A child's handset has two supply rails, one plus and one minus, and the same piece should serve for both. Two spring leaves, one per button, touch each rail.

Datum: the rail's middle, y along it. The leaves are 9 mm wide and centred at y ±14.8. They press with up to 3 N, some thousands of times, and must always make contact at 3 V. The current is 0.8 A, briefly 2 A.

The rail sits on two plastic posts, 3.4 mm across, at y ±5.5. Each carries a 2 mm stud whose end is melted to a head of 3.6 mm. A supply wire is soldered on at about y 23.4. The other rail runs parallel, 5 mm away centre to centre, and must never touch. The minus rail lies 2.25 mm higher than the plus rail: a leaf at rest bears against the underside of the minus rail, and its button presses it down onto the plus rail, where it rocks over the long upper edge away from the minus rail. Dry rooms, 100,000 a year.

The rail needs a clean contact face, a solder end and enough stiffness to stand free of its posts. Brass C260 solders well and blanks cleanly. A thin silver plating all over, put on after blanking so that it covers the cut edges, as the leaves touch one rail from below and the other on its upper edge, keeps the contact sure at 3 V, where a tarnished face would not be punched through.

At 4.4 mm wide it leaves 0.6 mm sideways to the other rail, besides 1.75 mm in height. At 0.5 mm thick, a leaf's 3 N acts 7.6 mm beyond the post's edge and bends it by 3 × 7.6³ / (3 × 110,000 × 0.046) = 0.09 mm, which does not disturb the contact.

It is 48 mm long. The leaves reach y 19.3, so 4.7 mm remains at the end for the wire. The two 2.1 mm holes at y ±5.5 take the studs, whose heads end at y 7.3, 3 mm short of the leaves.

The outline is symmetrical both ways with rounded corners, so it cannot be fitted wrongly. One die pierces and blanks it.

The part in CadQuery (millimetres):

```python
"""Contact strip."""

import cadquery as cq

STUD_D = 2
BUS_T, BUS_W, BUS_L, BUS_HOLES = 0.5, 4.4, 48, 5.5

result = (
    cq.Workplane("XY")
    .box(BUS_W, BUS_L, BUS_T, centered=(True, True, False))
    .edges("|Z")
    .fillet(0.6)
    .cut(
        cq.Workplane("XY")
        .pushPoints([(0, BUS_HOLES), (0, -BUS_HOLES)])
        .circle((STUD_D + 0.1) / 2)
        .extrude(BUS_T)
    )
)
```
